Frame of a hand-screwed clamp that earths a cable to tower steel. Datum: the screw's axis is y, its collar bears at y = 0, and the jaws reach toward +x.
- Screw: plain 22.2 mm shank at the collar, 12.2 mm tip; an end washer bears at y = 117.
- Moving jaw: a 30 mm nut on the screw, whose ends sweep y = 11.5 to 111, and a 42 mm wide wedge from x = 16.5 to 51. It must not turn and must stop at y = 111.
- Replaceable contact plate, 32 × 48 mm, centred at x = 33, underside at y = 28, with two M5 threads 22 mm apart.
- Cable stud: 5/8-11 UNC, 41 mm long, 22 mm shoulder at (-50, 39); washer and nut take 13 mm. The cable runs toward +y, leaning 4° outward.
- A 12.7 mm band, 63 mm from that seat, holds a 32 mm sleeve.
- Grip up to 9.8 kN at x = 33.
- Rain must drain.

The grip acts 33 mm off the screw, so 9.8 kN puts 323 N m into the frame. A deep trough carries that with little mass, in A356-T6, gravity die cast with a sand core.

The trough is a 41 mm barrel with a 32 mm channel, which leaves 4.5 mm walls and 1 mm beside the nut. Its open edges widen to 48 mm. The channel continues behind the fixed jaw to y = 10, because the nut needs that room when closed, and a 5 mm hole drains this well. The 6 mm end wall stops the jaw and guides the screw's tip in a 12.5 mm hole; the collar end has a 22.35 mm bearing hole.

The plate's seat is milled. Its screws enter from below through 11 mm recesses that leave 7.5 mm of jaw under their heads.

Gussets support the fixed jaw. A ribbed arm carries the 25 mm long cable boss, and the web has a slot for the band.

The model, in build123d:

```python
"""Flat body."""

from build123d import *

STUD_D = 15.875
DRAFT, STOCK, EDGE_R, ROOT_R = 2, 1, 1.2, 2
RIB, RIB_WIDE = 6, 27.5
WEB = 8
SPINE = 21
BOSS_D, BOSS_L, SPOT_D, SEAT_D, MOUTH_D = 28, 25, 31, 23, 16.5
SPLAY = 4  # the cable leans away from the screw
BAR, SLOT_W, SLOT_L = 8, 5, 15  # the band's slot, and the bar that it leaves at the web's edge
FLAT_L, FLAT_W, BARREL_D, CONE_L = 117, 48, 41, 12
GUIDE_X, ANVIL_X, ANVIL_Y, ANVIL_R = 16, 49, 28, 4
FLOOR_R = 9  # the channel's corners at the fixed jaw's root
FLANGE_X, FLANGE = 6, [(-2, 10, 14), (ANVIL_X, 21, 2)]
GUSSETS = [(-45, 36), (-45, 17), (-33, 16.5), (-29, -2.5, 7), (35, -2.5, 2), (47, 23)]
CHANNEL_W, CHANNEL_R, END_WALL = 32, 1.5, 6
WELL_Y, DRAIN_Y, DRAIN_D = 10, 13.5, 5  # the channel goes on behind the fixed jaw as a drained well
JOURNAL_HOLE, TIP_HOLE = 22.35, 12.5
F_SEAT, F_BAND = (-50, 39), 63
INSERT_L = 32
GRIP_X = ANVIL_X - INSERT_L / 2
FIX_HOLE = 5.5
FIX_SINK = 11
FIX_Y = 20.5
FIX_SPACING = 22
COLLAR_D = 27
SLEEVE_D = 32
WEB_EDGE = -SLEEVE_D / 2  # the sleeve lies against the web
ON_FLOOR = (Align.CENTER, Align.CENTER, Align.MIN)
HANGING = (Align.CENTER, Align.CENTER, Align.MAX)
ALONG = Rot(-90, 0, 0)  # lays a piece's z along a body's screw
F_PLAN = Pos(*F_SEAT) * Rot(0, 0, 180 + SPLAY)


def spot(place, x=0, y=0, z=0):
    return (place * Pos(x, y, z)).position


def drafted(height, angle=DRAFT):
    """The pending sketch, drawn up from the parting."""
    prism = extrude(amount=height, dir=(0, 0, 1), mode=Mode.PRIVATE).solid()
    return prism.draft(prism.faces().sort_by(Axis.Z)[1:-1], Plane.XY, angle)


def draw_rib(width, radius=EDGE_R):
    rib = drafted(width / 2)
    add(rib.fillet(radius, rib.edges().group_by(Axis.Z)[-1]))


def sink_pocket(web=WEB):
    """Sinks the pending sketch to the web, with draft and a rounded root."""
    pocket = drafted(RIB_WIDE / 2, -DRAFT)
    add(Pos(0, 0, web / 2) * pocket.fillet(ROOT_R, pocket.edges().group_by(Axis.Z)[0]), mode=Mode.SUBTRACT)


def outline(*corners):
    """A face through corners (x, y) or (x, y, radius)."""
    with BuildSketch() as face:
        with BuildLine():
            FilletPolyline([c[:2] for c in corners], radius=[c[2] if len(c) > 2 else 0 for c in corners], close=True)
        make_face()
    return face.sketch


def turned(*profile):
    """A solid about z from the (radius, z) corners of its outside."""
    with BuildPart() as solid:
        with BuildSketch(Plane.XZ):
            add(outline((0, profile[0][1]), *profile, (0, profile[-1][1])))
        revolve()
    return solid.part


def cast_boss(length, d=BOSS_D):
    """A boss along y, with stock and draft on its ends."""
    with BuildPart() as boss:
        with BuildSketch(), Locations((0, length / 2)):
            Rectangle(2 * d, length + 3 * STOCK)
        add(drafted(d))
        mirror(about=Plane.XY)
        Cylinder(d / 2, 2 * length + d, rotation=(90, 0, 0), mode=Mode.INTERSECT)
    return boss.part


def band_slot(plan, distance):
    with BuildPart() as slot:
        with BuildSketch(Plane(plan)), Locations((WEB_EDGE - BAR - SLOT_W / 2, -distance)):
            RectangleRounded(SLOT_W, SLOT_L, 2)
        add(drafted(SPINE / 2, -DRAFT))
    return slot.part


def ferrule_hole():
    """What is cut from a ferrule's boss: the countersunk thread and both faces."""
    sink = 0.3 * (MOUTH_D - STUD_D)
    with BuildPart() as cut:
        add(turned((MOUTH_D / 2, 0), (STUD_D / 2, sink), (STUD_D / 2, BOSS_L - sink), (MOUTH_D / 2, BOSS_L)))
        Cylinder(SEAT_D / 2, 10, align=HANGING)
        with Locations((0, 0, BOSS_L)):
            Cylinder(SPOT_D / 2, 10, align=ON_FLOOR)
    return ALONG * cut.part


def boss_arm():
    """Half of the ribbed arm that carries the flat body's ferrule boss."""
    with BuildPart() as web:
        with BuildSketch(Plane(F_PLAN)), Locations((0, 0.5)):
            Rectangle(-F_SEAT[0] - 10, BOSS_L - 1, align=(Align.MAX, Align.MIN))
        add(drafted(RIB_WIDE / 2))
        with BuildSketch(Plane(F_PLAN)), Locations((0, BOSS_L / 2)):
            RectangleRounded(-2 * F_SEAT[0], BOSS_L - 1 - 2 * RIB, 3)
        sink_pocket()
        fillet(web.edges().group_by(Axis.Z)[-1], EDGE_R)
    return web.part


def flat_blank():
    """The flat body's casting without its channel."""
    r, stock = BARREL_D / 2, 2 * STOCK
    top = FLAT_L + stock
    with BuildPart() as body:
        with BuildSketch():  # barrel
            Polygon((-r - 2, -stock), (r + 2, -stock), (r + 2, ANVIL_Y - 2), (GUIDE_X - 2, ANVIL_Y - 2), (GUIDE_X - 2, top), (-r - 2, top), align=None)
        add(drafted(r + 1))
        with BuildPart(mode=Mode.INTERSECT) as barrel:
            add(ALONG * Rot(0, 0, 90) * turned((COLLAR_D / 2, -stock - 1), (r, CONE_L, 4), (r, top + 1)))
            with Locations((0, FLAT_L / 2)):  # with the roots of the web
                Box(3 * r, top + stock + 1, WEB - 0.1)
                Box(4 * r, top + stock + 0.5, 4 * r, mode=Mode.INTERSECT)
            fillet(barrel.edges().filter_by(Edge.is_interior), ROOT_R)
        with BuildSketch():  # web along the cable, and both gussets
            add(outline(*GUSSETS, (0, ANVIL_Y - 4), (0, top + 0.5), *[tuple(spot(F_PLAN, WEB_EDGE, y))[:2] for y in (F_SEAT[1] - top + 0.5, 3)]))
        draw_rib(WEB)
        with BuildSketch(Plane(F_PLAN)), Locations((WEB_EDGE - BAR / 2, -F_BAND)):  # seat under the band
            RectangleRounded(BAR - 0.8, SLOT_L, 2)
        draw_rib(SPINE)
        with BuildSketch():  # channel's edge and fixed jaw
            add(outline((FLANGE_X, top + 1), *FLANGE, (ANVIL_X, ANVIL_Y + stock), (GUIDE_X + stock, ANVIL_Y + stock, ANVIL_R), (GUIDE_X + stock, top + 1)))
        draw_rib(FLAT_W)
        add(boss_arm())
        add(band_slot(F_PLAN, F_BAND), mode=Mode.SUBTRACT)
        mirror(about=Plane.XY)
        add(F_PLAN * cast_boss(BOSS_L))
    return body.part


def channel():
    """The room of the sand core: open to the front above the fixed jaw, a well behind it."""
    r, low, high = CHANNEL_W / 2, ANVIL_Y + STOCK, FLAT_L - END_WALL
    with BuildPart() as core:
        with BuildSketch(Plane.YZ):
            add(outline((low, -r, FLOOR_R), (high, -r), (high, r), (low, r, FLOOR_R)))
        extrude(amount=ANVIL_X + STOCK, dir=(1, 0, 0))
        with Locations((0, high)):
            Cylinder(r, high - WELL_Y, rotation=(90, 0, 90), align=ON_FLOOR)
        ends = core.faces().filter_by(Axis.Y).sort_by(Axis.Y)
        fillet(ends[0].edges() + ends[-1].edges().sort_by(Axis.X)[:-1], CHANNEL_R)
    return core.part


with BuildPart() as body:
    add(flat_blank())
    add(channel(), mode=Mode.SUBTRACT)
    with BuildSketch():  # the channel's edges and the insert's seat
        add(outline((GUIDE_X, ANVIL_Y, ANVIL_R), (FLAT_L, ANVIL_Y), (GUIDE_X, 2 * FLAT_L)))
    extrude(amount=FLAT_W, both=True, mode=Mode.SUBTRACT)
    split(bisect_by=Plane.ZX.offset(FLAT_L), keep=Keep.BOTTOM)
    split(bisect_by=Plane.ZX)
    add(F_PLAN * ferrule_hole(), mode=Mode.SUBTRACT)
    with Locations((0, DRAIN_Y)):
        Cylinder(DRAIN_D / 2, FLAT_W, align=HANGING, mode=Mode.SUBTRACT)
    with Locations(ALONG):
        Cylinder(JOURNAL_HOLE / 2, ANVIL_Y, align=ON_FLOOR, mode=Mode.SUBTRACT)
        Cylinder(TIP_HOLE / 2, FLAT_L, align=ON_FLOOR, mode=Mode.SUBTRACT)
        with Locations((GRIP_X, 0)), GridLocations(0, FIX_SPACING, 1, 2):
            Cylinder(FIX_HOLE / 2, ANVIL_Y, align=ON_FLOOR, mode=Mode.SUBTRACT)
            Cylinder(FIX_SINK / 2, FIX_Y, align=ON_FLOOR, mode=Mode.SUBTRACT)

result = body.part
```
